- Arm on the end of a wheeled tray rack that holds an upright pin, over which a line station's latch drops to keep the rack in place.
- Datum: the rack's end face, at the centre of the horizontal slot in its end rail; x outward, z up.
- End rail: aluminium profile, 40 mm high, with an 8 mm slot that takes M6 nuts.
- Pin: plastic, 14 mm in diameter and 38 mm long, upright at x = 68, with its foot at z = -23.5. An M6 thread in its foot is reached from below.
- The latch is 40 mm wide. It comes down from above, centred on the pin.
- Load: up to 100 N in any horizontal direction.
- People pass the rack's end and push it by hand, so no sharp corners.
- Dry indoor use with many dockings a day.
- 600 a year.

The latch rubs here many times a day, so I use bare 304 stainless: 2.5 mm sheet, laser-cut, bent and tumbled to take off sharp edges.

The shape is an open channel, 50 mm wide. Its floor carries the pin on one M6 screw. The side walls stiffen it as a cantilever and guide the latch, with 2.5 mm to spare on each side. They fall from 58 mm high at the rail to 30 mm at the tip, 85 mm out, since the bending moment falls too. Their upper corners beside the rail stand 12 mm above its top, where tumbling alone would leave a square corner sharp to a hand that pushes the rack. So they have a radius of 4 mm, like those at the tip.

At the rail the walls turn inward to two flanges, which nearly meet. They bear on the rail over a width of 40 mm, which is the channel's less the 5 mm outer radius of each bend, with an M6 hole in each, 9 mm to either side, on the slot's centre. The latch pulls close to that height, so a straight pull hardly tilts the arm. Sideways, 100 N at 68 mm makes 6.8 N m, which the 40 mm wide seat takes.

The part in CadQuery (millimetres):

```python
"""Horn. The rail's face is x = 0; the floor's underside is z = 0, 26 mm below the centre of the rail's slot."""

import cadquery as cq

CLEAR = {3: 3.4, 4: 4.5, 5: 5.5, 6: 6.6, 8: 9}
P = 40
RACK_Z = 382
RACK_BED = RACK_Z + P
HORN_L, HORN_W, HORN_H, HORN_TIP, HORN_T, HORN_Z, HORN_PIN = 85, 50, 58, 30, 2.5, 376, 68
HORN_HOLES = (-9, 9)

t, w = HORN_T, HORN_W / 2

channel = (
    cq.Workplane("XZ")
    .polyline([(3 * t, 0), (HORN_L, 0), (HORN_L, HORN_TIP), (6 * t, HORN_H), (3 * t, HORN_H)])
    .close()
    .extrude(w, both=True)
    .faces(">X").edges(">Z").fillet(4)  # upper corners rounded for hands
    .faces("<X").edges(">Z").fillet(4)
    .faces("<Z").edges("|X").fillet(2 * t)
)
inside = (
    cq.Workplane("XY", origin=(0, 0, t))
    .box(HORN_L, HORN_W - 2 * t, HORN_H, centered=(False, True, False))
    .faces("<Z").edges("|X").fillet(t)
)

# flanges
flange = (
    cq.Workplane("XY", origin=(0, 0, 3 * t))
    .moveTo(0, 1)
    .lineTo(0, w - 2 * t)
    .tangentArcPoint((2 * t, w), relative=False)
    .lineTo(4 * t, w)
    .lineTo(4 * t, w - t)
    .lineTo(2 * t, w - t)
    .tangentArcPoint((t, w - 2 * t), relative=False)
    .lineTo(t, 1)
    .close()
    .extrude(RACK_BED - HORN_Z - 3 * t)
)

screws = (
    cq.Workplane("YZ")
    .pushPoints([(y, RACK_Z + P / 2 - HORN_Z) for y in HORN_HOLES])
    .circle(CLEAR[6] / 2)
    .extrude(t)
)
floor_hole = cq.Workplane("XY").center(HORN_PIN, 0).circle(CLEAR[6] / 2).extrude(t)
pin_hole = cq.Workplane("XZ").center(HORN_PIN, 20).circle(8 / 2).extrude(w, both=True)

result = (
    channel.cut(inside)
    .union(flange)
    .union(flange.mirror("XZ"))
    .cut(screws)
    .cut(floor_hole)
    .cut(pin_hole)
)
```
